- Job: carry the thrust of a lifting screw up to the head of a robot's lift. It rises 300 mm with the lift.
- Datum: the tube's foot is z = 0 and the screw's axis is its centreline.
- Foot: a plug with a 25 mm square spigot, 20 long, carries the screw's nut. It has M4 threads in two opposite sides at z 14.
- The 12 mm screw reaches up inside to z 333.
- Head: two plates lie on opposite sides, 31.75 apart, with M5 bolts through at z 725 and 775. Each bolt runs in a clamping sleeve 7.9 across and 31.75 long.
- A fixed guide with a 32.55 mm square window surrounds it at z 650 to 660 when the lift is down.
- Thrust: 470 N at most. The load hangs 138 mm to one side of the axis.
- Dry indoor use; 20 needed a year.

Everything here points to stock square tube: the head plates need flat sides 31.75 apart, and the screw needs a hollow middle. A 31.75 mm tube with 3.175 mm walls gives both. Its 25.4 mm bore takes the plug with 0.4 mm of play and leaves 6.7 mm round the screw. In the guide's window it has 0.4 mm on each side.

Sawn to 790 mm, the tube ends 15 mm above the upper bolt. Buckling is no concern: with pinned ends it would take over 50 kN. The offset load matters more. If the tube took all of it, 470 N × 138 mm = 65 Nm would give 21 MPa, low for 6061-T6.

Holes of 8.1 mm let the clamping sleeves pass through both walls, so the bolts squeeze the sleeves and not the tube. Two 4.5 mm holes at the foot hold the plug. After drilling, the tube is anodised black.

The model, in CadQuery:

```python
"""Push tube, drawn at its height in the robot with the lift down: its foot is at z = 480, so take 480 off each z here to get the brief's."""

import cadquery as cq

CLEAR = {3: 3.4, 4: 4.5, 5: 5.5, 6: 6.6, 8: 8.4}
TUBE = 31.75
TUBE_WALL = 3.175
PUSH_Z = (480, 1270)
PUSH_BOLTS = (1205, 1255)
SLEEVE_HOLE = 8.1


def drill(points, d):
    """Holes along y at points (x, z), long enough to cross both walls."""
    return cq.Workplane("XZ").pushPoints(points).circle(d / 2).extrude(TUBE, both=True)


def square_tube(size, wall, z):
    return (
        cq.Workplane("XY", origin=(0, 0, z[0]))
        .rect(size, size)
        .rect(size - 2 * wall, size - 2 * wall)
        .extrude(z[1] - z[0])
    )


tube = (
    square_tube(TUBE, TUBE_WALL, PUSH_Z)
    .cut(drill([(0, z) for z in PUSH_BOLTS], SLEEVE_HOLE))
    .cut(drill([(0, PUSH_Z[0] + 14)], CLEAR[4]))
)

result = tube
```
